We need a foot for the mast that holds a drone's satellite receiver and compass above its deck.

Take the deck's top face and the mast's axis as datum. The deck is 2 mm thick. It has a 3.1 mm hole on the axis, reached from below, and a 2.05 mm hole 4.2 mm behind it. The mast is a 5 mm rod with a flat 2 mm from its axis, facing the rear; its lower end stands 13 mm above the deck. The receiver, 26 g, sits 86 mm up. Allow for 5 N of sideways handling there.

The compass must never turn against the deck. A cover hangs over the foot, with its rim 41 mm above the deck, and lifts off only once the mast is out, so the mast has to come out upward while the cover is still on. Keep within 12 mm of the axis. 300 a year, outdoors.

Two things matter: the heading stays fixed, and the mast comes out easily. The foot is round, so it is turned from aluminium 6061 and then cross-drilled.

An M3 screw from below holds it down. One screw alone would let it turn, so a 2 mm dowel pressed in 4.2 mm off the axis enters the deck's second hole. At the top, a set screw 17.5 mm above the deck bears on the mast's flat. That fixes the heading again each time the mast goes back, and a key reaches it under the cover's rim.

The base is 16 mm wide. The handling load of 5 N x 86 mm = 0.43 N m pulls the screw with about 430 / 8 = 54 N, which is little for M3. Above the base it narrows to 12 mm, which leaves 3.4 mm of wall round the mast for the set screw's thread. The 5.1 mm socket is 9 mm deep and ends 4 mm above the screw's drilled hole.

The model, in build123d:

```python
"""Mast foot."""

from build123d import *

UP, DOWN = (Align.CENTER, Align.CENTER, Align.MIN), (Align.CENTER, Align.CENTER, Align.MAX)
PITCH = {2: 0.4, 2.5: 0.45, 3: 0.5, 4: 0.7, 5: 0.8}
EDGE = 0.3
THREAD_DEPTH = 7.5
PLATE_T = 2
SEAT_PRESS = 0.01
MAST_D = 5
FOOT_D = 16
FOOT_H = 22
FOOT_NECK = 12
FOOT_SOCKET = 9
FOOT_GRUB_Z = 17.5
FOOT_DOWEL = (2, 6)
FOOT_DOWEL_R = 4.2


def facing(x, y, z, way):
    """A place whose z axis points along way."""
    return Location(Plane((x, y, z), z_dir=way))


def turned(outline):
    """The section of a turned piece about z, from its (radius, z) corners."""
    with BuildSketch(Plane.XZ) as section:
        Polygon(*outline, align=None)
    return section.sketch


def tapped_hole(d, depth):
    """A blind thread down from the current places, with the tap drill running three pitches further."""
    Cylinder(d / 2, depth, align=DOWN, mode=Mode.SUBTRACT)
    Cylinder((d - PITCH[d]) / 2, depth + 3 * PITCH[d], align=DOWN, mode=Mode.SUBTRACT)


FOOT_OUTLINE = [(0, 0), (FOOT_D / 2, 0), (FOOT_D / 2, 3), (FOOT_NECK / 2, 6), (FOOT_NECK / 2, FOOT_H - EDGE), (FOOT_NECK / 2 - EDGE, FOOT_H), (0, FOOT_H)]

with BuildPart() as foot:
    revolve(turned(FOOT_OUTLINE), Axis.Z)
    with Locations((0, 0, FOOT_H)):
        Cylinder(MAST_D / 2 + 0.05, FOOT_SOCKET, align=DOWN, mode=Mode.SUBTRACT)
    with Locations(facing(0, 0, 0, (0, 0, -1))):
        tapped_hole(3, THREAD_DEPTH)
    with Locations((FOOT_DOWEL_R, 0)):
        Cylinder((FOOT_DOWEL[0] - SEAT_PRESS) / 2, FOOT_DOWEL[1] - PLATE_T + 0.5, align=UP, mode=Mode.SUBTRACT)
    with Locations(facing(0, 0, FOOT_GRUB_Z, (1, 0, 0))):
        Cylinder(1.5, FOOT_NECK, align=UP, mode=Mode.SUBTRACT)  # the set screw bears on the mast's flat; the mast comes out, so that the cover lifts off

result = foot.part
```
